- The fixed core of a drone's lift motor: holds the shaft's bearings and the stator's carrier on the arm.
- Datum: mounting face z = 0, on the shaft's axis.
- Below: a flat seat with a 70 mm pilot hole, and six holes for M8 on 84 mm, the first at 0°.
- Bearings: two, 30 x 62 x 16 mm, at z = 16 to 32 and 64 to 80, with a spacer between. They go in from below.
- Stator carrier: sits at z = 44 round a 72 mm neck, with six M5 screws on 88 mm, the first at 30°.
- The rotor's flange turns at z = 85.
- Loads: 1,100 N upward through the bearings' outer rings; 112 N m of torque.
- Runs up to 50 K above shop temperature, in rain.
- 160 a year.

Both bearings must share one axis, so the base is turned from 6061-T6 with both seats bored in one chucking.

Lift pushes the outer rings upward. They bear on a solid lip at z = 80, 3 mm thick with a 56 mm opening: 1,100 N over 552 mm2 is 2 MPa. A circlip groove below the lower bearing only backs them up.

Aluminium outgrows steel by about 62 x 0.000011 = 0.0007 mm per kelvin, or 0.034 mm at 50 K. The bore is 61.96 mm, so rings of nominal size stay just tight. The smallest within tolerance may loosen when hot, which has to be tested.

The foot is 112 mm across and 44 mm high, which gives the M8 screws 20 mm of thread. The neck above keeps a 5 mm wall and ends at z = 83, 2 mm under the flange. A 3 mm pilot centres the base on its seat.

Twelve flutes, 13 mm wide, lighten the foot's edge between the threads. Blind 11 mm holes opposite each thread take out more metal without breaking through, if their depths, 16 mm from above and 25 mm from below, are measured to the drill's tip. That leaves about 2 mm. Measured at full diameter, the drill's 3.3 mm point would meet the 2 mm point of the M8 tap drill, since only 4 mm lies between them.

CAD program (FreeCAD, mm):

```python
"""Motor base."""

import math
import FreeCAD as App
import Part
from FreeCAD import Vector

BASE_D, BASE_H, NECK_D, NECK_H, PILOT_D, PILOT_H, LIP_D = 112, 44, 72, 83, 70, 3, 56
FLUTES, FLUTE_W, FLUTE_ROOT = 12, 13, 43
FOOT_CIRCLE = 84
SPIDER_CIRCLE = 88
BOLTS = 6
BEARING_D = 62
BEARING_W = 16
BEARING_Z = (16, 64)
BEARING_PRESS = 0.04
CIRCLIP_D = 65
CIRCLIP_GROOVE = 2.15
BASE_LIGHT = (11, 25, 16)


def sin(a):
    return math.sin(math.radians(a))


def cos(a):
    return math.cos(math.radians(a))


def polar(r, a, z=0):
    return Vector(r * cos(a), r * sin(a), z)


Z = Vector(0, 0, 1)
TAP_DRILL = {3: 2.5, 4: 3.3, 5: 4.2, 6: 5, 8: 6.8, 10: 8.5}


def hole(at, along, d, depth, tap=False, blind=False):
    return {"at": Vector(at), "along": Vector(along).normalize(), "d": d, "depth": depth, "tap": tap, "blind": blind}


def drill(part, holes):
    """Takes the holes out of the part; under a blind thread the pilot goes on for half a diameter."""
    cuts = [Part.makeCylinder(h["d"] / 2, h["depth"], h["at"], h["along"]) for h in holes]
    part = part.cut(cuts)
    pilots = [Part.makeCylinder(TAP_DRILL[h["d"]] / 2, h["depth"] + h["d"] / 2, h["at"], h["along"]) for h in holes if h["blind"]]
    if pilots:
        part = part.cut(pilots)
    return part


def ring_of(d, count=BOLTS, start=0):
    return [tuple(polar(d / 2, start + 360 * k / count))[:2] for k in range(count)]


def half_section(points):
    """Points (radius, height) as a face to revolve about z."""
    return Part.Face(Part.makePolygon([Vector(r, 0, z) for r, z in points + points[:1]]))


SEAT_TOP = BEARING_Z[1] + BEARING_W
PILOT_R, NECK_R, BORE_R = PILOT_D / 2 - 0.02, NECK_D / 2 - 0.05, (BEARING_D - BEARING_PRESS) / 2
MOTOR_BASE = [(BORE_R + 1, -PILOT_H), (PILOT_R - 0.5, -PILOT_H), (PILOT_R, 0.5 - PILOT_H), (PILOT_R, 0), (BASE_D / 2, 0), (BASE_D / 2, BASE_H),
              (NECK_R, BASE_H), (NECK_R, NECK_H - 1), (NECK_R - 1, NECK_H), (LIP_D / 2, NECK_H), (LIP_D / 2, SEAT_TOP), (BORE_R, SEAT_TOP),
              (BORE_R, BEARING_Z[0]), (CIRCLIP_D / 2, BEARING_Z[0]), (CIRCLIP_D / 2, BEARING_Z[0] - CIRCLIP_GROOVE), (BORE_R, BEARING_Z[0] - CIRCLIP_GROOVE),
              (BORE_R, 1 - PILOT_H)]
FOOT_BOLTS, SPIDER_BOLTS = ring_of(FOOT_CIRCLE), ring_of(SPIDER_CIRCLE, start=30)
FOOT_HOLES = [hole((x, y, 0), Z, 8, 20, tap=True, blind=True) for x, y in FOOT_BOLTS]
SPIDER_HOLES = [hole((x, y, BASE_H), -Z, 5, 13, tap=True, blind=True) for x, y in SPIDER_BOLTS]
BASE_LIGHTS = [hole((x, y, z), Z * s, BASE_LIGHT[0], depth) for start, z, s, depth in ((30, 0, 1, BASE_LIGHT[1]), (0, BASE_H, -1, BASE_LIGHT[2]))
               for x, y in ring_of(FOOT_CIRCLE, start=start)]


def flutes():
    r = FLUTE_W / 2
    inner, outer = FLUTE_ROOT + r, FLUTE_ROOT + 2 * FLUTE_W
    root = Part.Arc(Vector(inner, r, 0), Vector(FLUTE_ROOT, 0, 0), Vector(inner, -r, 0)).toShape()
    sides = Part.makePolygon([Vector(inner, -r, 0), Vector(outer, -r, 0), Vector(outer, r, 0), Vector(inner, r, 0)])
    flute = Part.Face(Part.Wire([root] + sides.Edges)).extrude(Vector(0, 0, BASE_H))
    return [flute.rotated(Vector(0, 0, 0), Z, (180 + 360 * k) / FLUTES) for k in range(FLUTES)]


def make_motor_base():
    part = half_section(MOTOR_BASE).revolve(Vector(0, 0, 0), Z, 360)
    part = part.cut(flutes())
    part = drill(part, FOOT_HOLES + SPIDER_HOLES + BASE_LIGHTS)
    return part.removeSplitter()


result = make_motor_base()
Part.show(result)
```
